The fixed foot of a palletizing robot carries its waist reducer and houses its connectors. Datum: waist axis at the stand's top; x points forward.

- Stand: M16 threads at (±215, ±170) and (±170, ±215); 12 mm pins at (215, −215) and (−215, 215).
- Reducer: seat 208 up; spigot 282 across, 80 deep; sixteen M10 on a 304 circle.
- Rear connector panel, 212 × 134: M6 screws at 190 × 112.
- A 36 mm cable bundle, 0.9 m long between its clamps in base and turret, makes a slack turn under the reducer.
- A battery board, 124 × 36, needs side access.
- Two M16 turning stops, seated 196 up at radius 200, 167° either side of forward; 17 kN sideways each.
- Loads: 3,400 N m twisting, 5,500 N m tilting.
- Room: 450 behind the axis, 270 elsewhere.
- Dusty hall; 300 a year.

The cable turn wants a roomy hollow; the reducer wants a stiff ring above it. A cone joins the two, about 430 mm across at the foot and 332 at the neck. Grey iron in sand forms cone, connector box and stop lugs in one piece, and one core makes the whole hollow. At 300 a year a pattern is worth having, and weight does no harm here.

The cone's walls are about 17 mm; the connector box's roof has 14 and the battery room's 9. At the neck, a ring of 349 over 312 mm, 5,500 N m gives some 4 MPa, so stiffness and pouring set the wall, not strength. Around the 282 mm bore the metal is about 24 mm thick, enough for M10 threads on the 304 circle.

The foot is 500 mm square. Only four corner pads touch the stand, since the rest stays at least 2 mm clear of its plate, which is milled 1 mm down under the pads: less to mill, and no rocking on a high middle. The box runs back to 395 mm for the panel, and a window in one side reaches the battery board. A lug under each stop leads its force into the cone.

Without seals, the hollow is open to the hall's dust from below, through a 300 mm hole in the stand's top and gaps of up to 9 mm between the pads, and from above, round the cable bundle, whose 50 mm tube ends in the turret's open leg; the dust reaches the battery board and the backs of the connectors. So four strips of foam, 12 mm thick, 30 wide and 240 long, are glued under the foot from pad to pad, and the foot's bolts squeeze them into the gaps. With their middles 210 from the axis, the strips lie inside the side skirts, which leave only 2 mm, and cover four 6.6 mm holes in the stand's top. The stand's designer is asked for a lid of 2 mm sheet, 340 mm across, to close the hole from below, with four M6 screws on a 320 circle: it has to come off, since the turret's bolts and the reducer's drain plug are reached through the hole. The turret's designer is asked for a collar of 10 mm foam, 30 long, round the bundle in the tube's upper end, where the bundle leaves 7 mm all round.

The part in CadQuery (millimetres):

```python
"""Base."""

import math
import cadquery as cq

DRAFT = 1.5
STOCK = 3  # left on cast faces that are machined
LEAD = 0.8  # chamfer at the mouth of a seat
EDGE = 0.5  # break on a cut edge that a hand meets
DRILL_POINT = 140

PITCH = {5: 0.8, 6: 1, 8: 1.25, 10: 1.5, 16: 2}
CLEARANCE = {6: 6.6, 16: 18}

J1_SPIGOT, J1_CIRCLE, J1_BOLTS = 282, 304, 16
ZERO_PIN = 10
STOP_FOOT_D = 44
STOP_TAP = 34
STOP_SPIGOT, STOP_SPIGOT_L = 24, 6  # takes the shear off the screw
FOOT, FOOT_T, FOOT_RELIEF, FOOT_PAD = 500, 35, 10, 130  # strips of 12 mm foam, glued under the relief from pad to pad, keep the dust out
SKIRT_W, SKIRT_GAP = 24, 3  # along both sides, between the feet
DATUM, DATUM_X, DATUM_Z, DATUM_PROUD, DATUM_PITCH = (72, 28), 188, 18, 3, 36  # a machined face with two threads, to line the robot up by
FOOT_BOLT, FOOT_SEAT = (215, 170), 32
FOOT_PIN = 12
BASE_H, BASE_WALL = 208, 16
CONE_D, NECK_D, NECK_Z = 428, 332, 160
BOX_X, BOX_W, BOX_H = -395, 220, 150
BOX_WINDOW, BOX_SCREWS = (166, 88), (190, 112)
HATCH_X, HATCH_Y, HATCH_Z = -55, -212, 74
HATCH, HATCH_WINDOW, HATCH_SCREWS = (180, 66), (144, 44), (166, 48)
HATCH_TOP = HATCH_Z + HATCH[1] / 2 + 3  # of its pad
BOX_ROOF, CLAMP_X = 14, -277
CLAMP_PITCH = 52  # group 5, on ten leads that pack to 35.6
J1_STOP_R, J1_STOP_ANGLE, J1_STOP_Z = 200, 167, 196
J1_ZERO_X = -212
WAYS = {"-X": (-1, 0, 0), "-Y": (0, -1, 0), "+Z": (0, 0, 1), "-Z": (0, 0, -1)}


def polar(r, angle):
    return r * math.cos(math.radians(angle)), r * math.sin(math.radians(angle))


def facing(x, y, z, out="+Z"):
    """A place on a face; its z points out of the metal."""
    return cq.Plane((x, y, z), (0, 1, 0) if "X" in out else (1, 0, 0), WAYS[out])


def spots(face, *points):
    return [cq.Location(face) * cq.Location(cq.Vector(x, y, 0)) for x, y in points]


def corners(face, w, h):
    return spots(face, *[(i * w / 2, j * h / 2) for i, j in ((1, 1), (-1, 1), (-1, -1), (1, -1))])


def pad(w, h, r):
    return cq.Sketch().rect(w, h).vertices().fillet(r).reset()


def slab(place, outline, height, edge=0):
    """A cast plate: drafted from its outline at the place, with rounded edges."""
    cast = cq.Workplane(place).placeSketch(outline).extrude(height, taper=DRAFT)
    return cast.faces(">Z").edges().fillet(edge) if edge else cast


def drafted(width, height):
    """What the draft leaves of a cast width at a height."""
    return round(width - 2 * height * math.tan(math.radians(DRAFT)), 1)


def blend(body, feature, radius):
    """Adds a feature and fillets the corners where it has met the casting."""
    outlines = cq.Compound.makeCompound(body.edges().vals() + feature.edges().vals())

    def is_corner(edge):
        middle = cq.Vertex.makeVertex(*edge.positionAt(0.5).toTuple())
        return middle.distance(outlines) > 0.001

    return body.union(feature).edges().filter(is_corner).fillet(radius)


def turned(*profile):
    """A body of revolution about z from (diameter, z) or (diameter, z, corner radius) points."""
    section = cq.Sketch().polygon([(p[0] / 2, p[1]) for p in profile + profile[:1]])
    for d, z, r in (p for p in profile if len(p) == 3):
        section = section.vertices(cq.selectors.NearestToPointSelector((d / 2, z, 0))).fillet(r).reset()
    return cq.Workplane("XZ").placeSketch(section).revolve(360, (0, 0, 0), (0, 1, 0))


def drill(d, depth, above=0):
    return cq.Workplane("XY", origin=(0, 0, -depth)).circle(d / 2).extrude(depth + above)


def blind(d, depth, pilot, run_out):
    """A finished hole, with its pilot's run-out and drill point below."""
    end = -depth - run_out
    point = pilot / 2 / math.tan(math.radians(DRILL_POINT / 2))
    return turned((0, 0), (d, 0), (d, -depth), (pilot, -depth), (pilot, end), (0, end - point))


def ream(d, depth):
    return blind(d, depth, d - 0.1, 2)


def tap_drill(m):
    return round((m - PITCH[m]) * 10 + 0.01) / 10


def tap(m, depth):
    return blind(m, depth, tap_drill(m), 3 * PITCH[m])


def mill(w, h, above):
    """Clears the stock over a face."""
    return cq.Workplane("XY").placeSketch(pad(w, h, 10)).extrude(above)


def vee(at):
    """The groove that a chamfer mill's point runs along a rim or an edge."""
    return [(at - 2 * EDGE, EDGE), (at + 2 * EDGE, -3 * EDGE), (at + 6 * EDGE, EDGE)]


def round_rim(d):
    return cq.Workplane("XZ").polyline(vee(d / 2)).close().revolve(360, (0, 0, 0), (0, 1, 0))


def square_rim(w, corner):
    low = cq.Workplane("XY", origin=(0, 0, -3 * EDGE))
    core = low.placeSketch(pad(w + 4 * EDGE, w + 4 * EDGE, corner + 2 * EDGE)).extrude(4 * EDGE, taper=45)
    return cq.Workplane("XY", origin=(0, 0, -3 * EDGE)).rect(w + 12 * EDGE, w + 12 * EDGE).extrude(4 * EDGE).cut(core)


def machine(body, tool, at):
    """Takes a feature off the body at each of its places."""
    return cq.Workplane(obj=body.val().cut(*[tool.val().moved(place) for place in at]).clean())


BASE_TOP = facing(0, 0, BASE_H)
BASE_REAR = facing(BOX_X, 0, (BOX_H + FOOT_RELIEF) / 2, "-X")
BASE_HATCH = facing(HATCH_X, HATCH_Y, HATCH_Z, "-Y")
BASE_DATUM = facing(DATUM_X, -FOOT / 2 - DATUM_PROUD, DATUM_Z, "-Y")
BASE_BOLTS = (corners(facing(0, 0, FOOT_SEAT), 2 * FOOT_BOLT[0], 2 * FOOT_BOLT[1])
              + corners(facing(0, 0, FOOT_SEAT), 2 * FOOT_BOLT[1], 2 * FOOT_BOLT[0]))
BASE_FEET = corners(facing(0, 0, 0, "-Z"), FOOT - FOOT_PAD, FOOT - FOOT_PAD)
BASE_DOWELS = corners(facing(0, 0, 0, "-Z"), 2 * FOOT_BOLT[0], 2 * FOOT_BOLT[0])[::2]
BASE_BUFFERS = spots(facing(0, 0, J1_STOP_Z), *[polar(J1_STOP_R, side * J1_STOP_ANGLE) for side in (1, -1)])
J1_CASE_SCREWS = spots(BASE_TOP, *[polar(J1_CIRCLE / 2, (k + 0.5) * 360 / J1_BOLTS) for k in range(J1_BOLTS)])
CLAMP_SCREWS = spots(facing(CLAMP_X, 0, BOX_H), (0, -CLAMP_PITCH / 2), (0, CLAMP_PITCH / 2))


def base_body():
    """The base as it is moulded, parted under the foot plate."""
    body = slab(facing(0, 0, FOOT_RELIEF), pad(FOOT, FOOT, 25), FOOT_T - FOOT_RELIEF, 4)
    pitch = (FOOT - FOOT_PAD) / 2
    for i, j in ((1, 1), (-1, 1), (-1, -1), (1, -1)):
        body = body.union(slab(facing(i * pitch, j * pitch, FOOT_RELIEF, "-Z"), pad(FOOT_PAD, FOOT_PAD, 25), FOOT_RELIEF + STOCK))
    cone = turned((0, FOOT_RELIEF), (CONE_D + 8, FOOT_RELIEF), (CONE_D + 6, FOOT_T - 5), (NECK_D, NECK_Z, 40),
                  (NECK_D - 3, BASE_H + STOCK), (0, BASE_H + STOCK))
    body = blend(body, cone, 12)

    for k in (-1, 1):
        body = body.union(slab(facing(0, k * (FOOT - SKIRT_W) / 2, FOOT_RELIEF, "-Z"), pad(FOOT - FOOT_PAD, SKIRT_W, 4), FOOT_RELIEF - SKIRT_GAP))

    below = FOOT_RELIEF - DATUM_Z + DATUM[1] / 2
    for out, height in (("+Z", DATUM[1] - below), ("-Z", below)):
        body = body.union(slab(facing(DATUM_X, -FOOT / 2, FOOT_RELIEF, out), pad(DATUM[0], 2 * (DATUM_PROUD + STOCK), 2), height))

    box_l = -BOX_X - 100
    box = slab(facing(BOX_X - 5.5 + box_l / 2, 0, FOOT_RELIEF), pad(box_l, BOX_W + 6, 12), BOX_H - FOOT_RELIEF, 6)
    body = blend(body, box, 5)

    body = body.union(slab(facing(HATCH_X, HATCH_Y + 60, FOOT_T - 5), pad(HATCH[0] + 14, 130, 6), HATCH_TOP - FOOT_T + 5, 2))

    lug_z = 100
    for side in (1, -1):
        angle = side * J1_STOP_ANGLE
        x, y = polar(J1_STOP_R, angle)
        lug = cq.Sketch().slot(0.25 * J1_STOP_R, 52, angle=angle)
        body = body.union(slab(facing(0.875 * x, 0.875 * y, lug_z), lug, J1_STOP_Z - 2 - lug_z, 3))
        body = body.union(slab(facing(x, y, J1_STOP_Z - 10), cq.Sketch().circle((STOP_FOOT_D + 2) / 2), 10 + STOCK))
    return body


def base_room():
    """The cored hollow: cone, connector box and battery room"""
    mouth, bore = CONE_D - 2 * BASE_WALL - 4, J1_SPIGOT - 2 * STOCK
    room = turned((0, -35), (mouth - 36, -35), (mouth - 30, FOOT_RELIEF), (mouth - 30, FOOT_T - 8), (mouth - 4, FOOT_T + 8, 8),
                  (NECK_D - 2 * BASE_WALL + 12, NECK_Z - 22, 20), (bore, NECK_Z + 4), (bore, BASE_H + STOCK),
                  (bore - 4, BASE_H + 35), (0, BASE_H + 35))
    for face, offset, outline, depth in (
        (BASE_REAR, -22, pad(BOX_W - 2 * BASE_WALL, BOX_H - FOOT_RELIEF - 2 * BOX_ROOF, 12), -BOX_X - 22 - 100),
        (BASE_REAR, 12, pad(*BOX_WINDOW, 10), 40),
        (BASE_HATCH, 10, pad(*HATCH_WINDOW, 8), 40),
        (BASE_HATCH, -18, pad(HATCH[0] - 14, HATCH[1] - 12, 8), 110),
    ):
        room = room.union(cq.Workplane(face).workplane(offset=offset).placeSketch(outline).extrude(-depth))
    return room


base = base_body().cut(base_room())

# faces
base = machine(base, mill(FOOT_PAD + 2, FOOT_PAD + 2, STOCK + 1), BASE_FEET)
base = machine(base, drill(NECK_D + 2, 0, STOCK + 1), spots(BASE_TOP, (0, 0)))
base = machine(base, drill(50, 0, STOCK + 1), BASE_BUFFERS)
base = machine(base, drill(32, 0, FOOT_T - FOOT_SEAT + 1), BASE_BOLTS)
base = machine(base, mill(BOX_W + 20, BOX_H + 10, 6), spots(BASE_REAR, (0, 0)))
base = machine(base, mill(HATCH[0] + 40, HATCH[1] + 8, 6), spots(BASE_HATCH, (0, 0)))
base = machine(base, mill(DATUM[0] + 24, DATUM[1] + 8, 6), spots(BASE_DATUM, (0, 0)))

# the reducer's seat
seat_l = BASE_H - NECK_Z + 8
seat = turned((0, 0), (J1_SPIGOT + 2 * LEAD, 0), (J1_SPIGOT, -LEAD), (J1_SPIGOT, -seat_l), (0, -seat_l))
base = machine(base, seat, spots(BASE_TOP, (0, 0)))
base = machine(base, tap(10, 22), J1_CASE_SCREWS)

# holes
base = machine(base, drill(CLEARANCE[6], FOOT_T), corners(facing(0, 0, FOOT_T), 200, FOOT - 22))  # for the hold-down screws
base = machine(base, drill(CLEARANCE[6], BOX_ROOF + 1), CLAMP_SCREWS)
base = machine(base, drill(CLEARANCE[16], FOOT_SEAT + 1), BASE_BOLTS)
base = machine(base, ream(FOOT_PIN, 16), BASE_DOWELS)
base = machine(base, ream(ZERO_PIN, 7), spots(facing(J1_ZERO_X, 0, BOX_H), (0, 0)))

# the pilot and the thread for a stop's sleeve
base = machine(base, drill(STOP_SPIGOT, STOP_SPIGOT_L + 0.5), BASE_BUFFERS)
base = machine(base, tap(16, STOP_TAP), BASE_BUFFERS)

# threads in the walls
base = machine(base, tap(6, 12), corners(BASE_REAR, *BOX_SCREWS) + spots(BASE_REAR, (BOX_SCREWS[0] / 2, 0)))
base = machine(base, tap(5, 10), corners(BASE_HATCH, *HATCH_SCREWS))
base = machine(base, tap(8, 12), spots(BASE_DATUM, (-DATUM_PITCH / 2, 0), (DATUM_PITCH / 2, 0)))

# broken edges
base = machine(base, round_rim(NECK_D - 3), spots(BASE_TOP, (0, 0)))
base = machine(base, square_rim(drafted(FOOT_PAD, FOOT_RELIEF), 25), BASE_FEET)
base = machine(base, round_rim(drafted(STOP_FOOT_D + 2, 10)), BASE_BUFFERS)
base = base.cut(
    cq.Workplane("XZ", origin=(BOX_X, 0, FOOT_RELIEF))
    .polyline([(x, -z) for x, z in vee(-4 * EDGE)]).close()
    .extrude((BOX_W + 10) / 2, both=True)
)
base = base.cut(
    cq.Workplane("YZ", origin=(HATCH_X, HATCH_Y, HATCH_TOP))
    .polyline(vee(-4 * EDGE)).close()
    .extrude((HATCH[0] + 16) / 2, both=True)
)

result = base
```
